An incubator's reservoir is topped up from a jug, through a small funnel hung on the chamber's left wall. This part forms the funnel's back and sides and hangs it up. The datum is the lower rivet's seat: "out" is from the wall, "up" is height.

- The wall has a column of upright slots, 50.8 mm apart. Each takes a shoulder rivet, whose tail fills a 3.5 mm hole once set, entered 18 mm higher and dropped, without tools.
- Holes for the filling hose lie 26 mm behind that column. The funnel's spout is to stand in line with them.
- A bent piece, 87.6 mm wide with the spout in its middle, closes floor and front. Its outer face runs from 16 out, 12 below the datum, to 62 out, 22 up, then upright to 36 up.
- Load: 2 N of water, and a jug leaning on the outer rim with 20 N.
- Water, condensation, 70% ethanol.
- 400 a year.

The funnel must hang firmly yet lift off by hand, so the back plate carries two rivets in neighbouring slots. A jug pressing 20 N on the rim, 62 mm out, makes 1.24 N m. The plate's lower edge bears on the wall 62.8 mm below the upper rivet, which is thus pulled with 20 N. One rivet alone would let the funnel swing.

The plate rises to 60.8 mm to reach the upper slot, 24.8 mm above the rim. Up there it is 2.4 mm narrower on each side, so the bends of the side walls end cleanly at the rim.

It is 90 mm wide outside, which leaves 87.6 mm for the closing piece. The rivets sit 19 mm behind the front side wall's outer face instead of in the middle: this brings the spout 26 mm behind them, in line with the hose holes. The side walls are cut to the closing piece's slope, so the edges meet flush for TIG welding.

The material is 1.2 mm stainless 304, laser-cut, folded, and passivated after welding.

The part in build123d (millimetres):

```python
"""Funnel back. The origin is the lower rivet's seat; x runs toward the chamber's back, y up and z out from the wall."""

from build123d import *

UP = (0, 0, 1)
DOWN = (0, 0, -1)
BACK = (0, 1, 0)
RIGHT = (1, 0, 0)
CUT = Mode.SUBTRACT
SKIN = 1.2
END_Y = 266
LEVEL_PITCH = 50.8
KEYHOLE_Y = 292
STUD_TAIL = 3.5
FUNNEL_W = 90
FUNNEL_D = 62
FUNNEL_H = 48
FUNNEL_FLOOR = (16, -12)


def seats(out, points):
    """Places whose z axis points out of the work, as a screw's does."""
    return [Plane(p, x_dir=BACK if out[0] else RIGHT, z_dir=out).location for p in points]


FUNNEL_X = KEYHOLE_Y - END_Y


def block(xs, ys, zs, mode=Mode.ADD):
    with Locations((min(xs), min(ys), min(zs))):
        Box(*(abs(b - a) for a, b in (xs, ys, zs)), align=Align.MIN, mode=mode)


def about(size, middle=0):
    return middle - size / 2, middle + size / 2


def holes(places, d, reach=10, within=Location()):
    with Locations(*[within.inverse() * p for p in places]):
        Cylinder(d / 2, 2 * reach, mode=CUT)


def fold(axis, span, corners, t, radius=None):
    """Bent sheet along an axis, through its outer corners; the inner radius is one thickness unless given."""
    plane = {"X": Plane.YZ.offset(span[0]), "Y": Plane.XZ.offset(-span[1]), "Z": Plane.XY.offset(span[0])}[axis]
    a, b, c = map(Vector, corners[:3])
    outer = [Vector(p) for p in (corners if (b - a).cross(c - b).Z > 0 else corners[::-1])]
    left = [Vector(UP).cross(q - p).normalized() for p, q in zip(outer, outer[1:])]
    inner = [p + (m + n) * t / (1 + m.dot(n)) for p, m, n in zip(outer, left[:1] + left, left + left[-1:])]
    with BuildSketch(plane) as section:
        Polygon(*outer, *inner[::-1], align=None)
        for points, r in (outer, (radius or t) + t), (inner, radius or t):
            fillet([section.vertices().sort_by_distance(p)[0] for p in points[1:-1]], r)
    extrude(section.sketch, span[1] - span[0], dir=plane.z_dir)


FUNNEL_STUDS = seats(DOWN, [(0, k * LEVEL_PITCH, 0) for k in (0, 1)])
FUNNEL_RIM = FUNNEL_FLOOR[1] + FUNNEL_H
FUNNEL_SIDE = [(0, FUNNEL_FLOOR[1]), FUNNEL_FLOOR, (FUNNEL_D, FUNNEL_RIM - 14), (FUNNEL_D, FUNNEL_RIM), (0, FUNNEL_RIM)]  # out from the wall, up

(x0, x1), low = about(FUNNEL_W, FUNNEL_X), FUNNEL_SIDE[0][1]
with BuildPart() as p:
    fold("Y", (low, FUNNEL_SIDE[-1][1]), [(x0, FUNNEL_D), (x0, 0), (x1, 0), (x1, FUNNEL_D)], SKIN)
    with BuildSketch(Plane.ZY):
        Polygon(*FUNNEL_SIDE[1:3], (FUNNEL_D, low), align=None)
    extrude(amount=FUNNEL_W, both=True, mode=CUT)
    block((x0 + 2 * SKIN, x1 - 2 * SKIN), (low, LEVEL_PITCH + 10), (0, SKIN))
    holes(FUNNEL_STUDS, STUD_TAIL)

result = p.part
```
